A motor controller sits in an aluminium box on the leg of a field robot, and this part closes it against dust and water, 600 times a year. The box is 176 x 108 mm with 8 mm corner radii; four M4 cap screws at (±83, ±44) from its centre pass through everything into the leg, and a 3 mm wide foam gasket round the 150 x 96 mm opening stands 0.6 mm proud and pushes back with about 0.05 MPa when flat. A weather cover leaves 9.5 mm above the box, screw heads included.

The lid has to stay flat between screws that are 166 mm apart, or the foam loses its squeeze in the middle. Along a long side the gasket pushes with 156 × 3 × 0.05 = 23 N. Half the lid, 54 mm wide and 3 mm thick, bows by about 0.16 mm under that, well within the 0.6 mm of squeeze. At half the thickness it would give eight times as easily, and the foam would lose most of its squeeze there.

So it is a flat plate of 3 mm 5052 aluminium, which stands the weather bare. With the 4 mm heads it takes 7 of the 9.5 mm. Its outline follows the box, and the four holes are 4.5 mm. Nothing needs folding, and a laser cuts it in one go.

CAD program (build123d, mm):

```python
"""Controller lid."""

from build123d import *

CLEAR = {3: 3.4, 3.5: 4, 4: 4.5, 5: 5.5, 6: 6.6, 8: 9}
CASE = (176, 108, 28)
CASE_R = 8
CASE_SCREW = (83, 44)
LID_T = 3
DOWN = (Align.CENTER, Align.CENTER, Align.MAX)


def corners(x, y):
    return [(i * x, j * y) for i in (-1, 1) for j in (-1, 1)]


def rounded(w, h, r, plane=Plane.XY, at=(0, 0)):
    """A sketch of a rectangle with round corners."""
    with BuildSketch(plane) as sketch:
        with Locations(at):
            RectangleRounded(w, h, r)
    return sketch.sketch


def holes(places, d, depth):
    """Plain holes, from each place against its z."""
    with Locations(*places):
        Cylinder(d / 2, depth, align=DOWN, mode=Mode.SUBTRACT)


def level(points, z):
    return [Pos(x, y, z) for x, y in points]


CASE_SCREWS = corners(*CASE_SCREW)

with BuildPart() as lid:
    extrude(rounded(*CASE[:2], CASE_R), amount=LID_T)
    holes(level(CASE_SCREWS, LID_T), CLEAR[4], LID_T)

result = lid.part
```
